- An artificial nail for the four fingers of a silicone cosmetic glove. One size must serve all four.
- The fingers are 14, 17, 19 and 20 mm wide at the last joint, little finger first, and 13 to 19 mm deep.
- The glove's mould will be given a bed to match the nail's underside and outline.
- It should stand slightly proud of the skin, with its free edge reaching over the fingertip.
- It must look natural at arm's length, keep its gloss and colour in daylight, and stand knocks and hand washing.
- 2000 a year.

The little finger sets the width. At 9.5 mm the nail covers about two thirds of its 14 mm, and still nearly half of the 20 mm index finger, so one mould makes all four.

Tinted acrylic has the gloss and translucence of a nail and keeps its colour in light. At 2000 a year, all alike, a small injection mould is worth its price.

The plate is 15.3 mm long. Its root has rounded corners, and the sides run into a rounded free edge. The back is part of a cylinder of 7.5 mm radius, which follows a fingertip's curve. The underside is a concentric cylinder of 6.5 mm, so the wall is 1 mm everywhere: it fills evenly and shows no sink marks.

The outline is cut straight down, in the direction in which the mould opens. Two halves are enough, without slides. The gate sits at the root, the end away from the fingertip.

CAD program (build123d, mm):

```python
"""Finger nail."""

import math
from build123d import *

FINGER_NAIL = (9.5, 15, 7.5)
NAIL_T = 1


def strokes(corners):
    """The closed outline through corners (x, y, radius or -chamfer), as lines (from, to) and arcs (from, through, to)."""
    pieces, spots = [], [Vector(c[:2]) for c in corners]
    for k, corner in enumerate(corners):
        here, size = spots[k], corner[2] if len(corner) > 2 else 0
        a, b = (spots[k - 1] - here).normalized(), (spots[(k + 1) % len(spots)] - here).normalized()
        half = math.acos(max(-1, min(1, a.dot(b)))) / 2
        back = size / math.tan(half) if size > 0 else -size
        crown = [here + (a + b).normalized() * (size / math.sin(half) - size)] if size > 0 else []
        pieces.append([here + a * back, *crown, here + b * back])
    path = [s for piece, after in zip(pieces, pieces[1:] + pieces[:1]) for s in (piece, [piece[-1], after[0]])]
    return [[(p.X, p.Y) for p in s] for s in path if (s[0] - s[-1]).length > 1e-6]


def outline(corners, plane=Plane.XY):
    with BuildSketch(plane) as sketch:
        with BuildLine():
            for stroke in strokes(corners):
                (ThreePointArc if len(stroke) == 3 else Line)(*stroke)
        make_face()
    return sketch.sketch


def nail_bed(size):
    """All that lies over the underside of a nail."""
    width, length, r = size
    with BuildPart() as bed:
        extrude(outline([(-length / 2, -width / 2, 0.42 * width), (length / 4, -width / 2, width), (length / 2 + 0.2 * width, 0, 0.3 * width), (length / 4, width / 2, width), (-length / 2, width / 2, 0.42 * width)]), r - NAIL_T - 1.5, both=True)
        with Locations((0, 0, -r)):
            Cylinder(r - NAIL_T, 2 * length, rotation=(0, 90, 0), mode=Mode.SUBTRACT)
    return bed.part


size = FINGER_NAIL

with BuildPart() as plate:
    add(nail_bed(size))
    with Locations((0, 0, -size[2])):
        Cylinder(size[2], 2 * size[1], rotation=(0, 90, 0), mode=Mode.INTERSECT)

result = plate.part
```
